Keep fingers out of the telescopic arms, please. Seen from above, each side of the robot's fork has an open trench where a belt and two sliding plates run, and it needs a lid.

Take y from the fork's centre line and x from its turning axis. The only fixed support is the top edge of an 8 mm aluminium plate, from y = 258 to 266, ending at x = 330. Totes slide past inside y = 212. The outer skin's inner face is at y = 276, and a fixed cover ends at x = -255. Moving pins pass 2 mm below the level of that top edge, so nothing may hang down. The lid's top should be flush with the covers, 2 mm above the edge.

It has to come off for belt changes. Both sides together make 600 a year.

With pins passing 2 mm below and the covers' level 2 mm above, the lid can only be a flat sheet of 2 mm with no flanges. It is laser-cut from 6061-T6, whose temper suits a strip held along one line, and then anodised.

It measures 584 × 61 mm. The inner edge is at y = 214, 2 mm outside the totes' path, so a tote can't catch it. There is 1 mm to the skin and 1 mm to the fixed cover. The front edge is level with the supporting plate.

Three M4 screws go down into the plate's edge at x = -220, 40 and 300. They are all it takes to reach the belt. The corners are rounded to 5 mm for the hands that do it.

Being flat, the lid turns over to fit the other side, so there is one part to stock.

CAD program (CadQuery, mm):

```python
"""Arm guard."""

import cadquery as cq

FREE = {3: 3.4, 4: 4.5, 5: 5.5, 6: 6.6, 8: 9, 10: 11, 12: 13.5}
FORK_Y = 278
FORK_RIM = -255
SKIN_T = 2
INNER_Y, INNER_T, STAGE_T, STAGE_GAP = 212, 6, 8, 16  # 12 clear on each side of a 600 x 400 Euro tote
GUARD_SCREW_X = (-220, 40, 300)
ARM_FRONT = 330
MIDDLE_Y = INNER_Y + INNER_T + STAGE_GAP
OUTER_Y = MIDDLE_Y + STAGE_T + STAGE_GAP

x0, x1 = FORK_RIM + 1, ARM_FRONT
y0, y1 = INNER_Y + 2, FORK_Y - SKIN_T - 1

guard = (
    cq.Workplane("XY", origin=(x0, y0, 0))
    .box(x1 - x0, y1 - y0, SKIN_T, centered=(False, False, True))
    .edges("|Z")
    .fillet(5)
    .faces(">Z")
    .workplane(origin=(0, 0, 0))
    .pushPoints([(x, OUTER_Y + STAGE_T / 2) for x in GUARD_SCREW_X])
    .hole(FREE[4])
)

result = guard
```
